Two electronics boxes sit under the plastic deck of an outdoor robot, and both use the same lid, so we need 120 a year. The box's rim measures 496 × 336 mm outside and takes eight M4 screws, at the corners and mid-sides of a 480 × 320 mm rectangle. A foam gasket lies on it, squeezed to 4 mm. With the datum in the middle, x along the long side, the lid carries two puck antennas, 60 mm across with M16 stems, and a 92 mm fan, 20 mm deep, underneath. Air enters and leaves through two 100 mm square filter guards on top; guards and fan share an 82.5 mm square of M4 screws. The lid's underside is 74 mm above the box's base. Units inside reach 54 mm, but only 50 mm at x = 60 to 160, y = −60 to 40. Up to 100 W of heat must leave.

The fan can only hang where the units are low: its underside is at 54 mm, so it goes to x = 110, y = −10, 4 mm above them. The outlet is at x = −110, y = 55, about 230 mm away towards the opposite corner, so the air has to sweep over the units before it leaves. Both openings are 88 mm, with four 4.5 mm holes each.

The antennas take the space left along one long side, at x = 0 and 110, y = 90, in 16.5 mm holes. Each keeps at least 20 mm to the nearest filter guard.

Everything is then a hole in a flat sheet, so the lid is laser-cut and needs no fold. It is 5052 aluminium, which stands up to weather uncoated, and 3.04 mm thick to press on the foam between screws up to 240 mm apart. The corners are rounded to 10 mm like the rim.

The model, in FreeCAD:

```python
"""Box lid."""

import FreeCAD as App
import Part
from FreeCAD import Vector

SIDES = (1, -1)
T3 = 3.04
CLEAR = {2: 2.4, 3: 3.4, 4: 4.5, 5: 5.5, 6: 6.6, 8: 9, 10: 11, 12: 13}  # clearance holes


def corners(a, b):
    return [(s * a, t * b) for s in SIDES for t in SIDES]


SPOT_HOLE = 16.5
BOX = (460, 300, 70)
BOX_RIM = 18
LID_SCREWS = [(s * (BOX[0] / 2 + 10), t * (BOX[1] / 2 + 10)) for s in (-1, 0, 1) for t in (-1, 0, 1) if s or t]
ANTENNAS = [(0, 90), (110, 90)]
FAN_AT = (110, -10)
EXIT_AT = (-110, 55)
FAN_PITCH = 82.5
FAN_BORE = 88
FAN_SCREWS = corners(FAN_PITCH / 2, FAN_PITCH / 2)


def hole(x, y, diameter):
    return Part.makeCylinder(diameter / 2, T3 + 2, Vector(x, y, -1))


length = BOX[0] + 2 * BOX_RIM
width = BOX[1] + 2 * BOX_RIM
lid = Part.makeBox(length, width, T3, Vector(-length / 2, -width / 2, 0))
upright = [e for e in lid.Edges if e.BoundBox.ZLength > T3 / 2]
lid = lid.makeFillet(10, upright)

holes = [hole(x, y, CLEAR[4]) for x, y in LID_SCREWS]
holes += [hole(x, y, SPOT_HOLE) for x, y in ANTENNAS]
for x, y in (FAN_AT, EXIT_AT):
    holes.append(hole(x, y, FAN_BORE))
    holes += [hole(x + dx, y + dy, CLEAR[4]) for dx, dy in FAN_SCREWS]

result = lid.cut(holes)
Part.show(result)
```
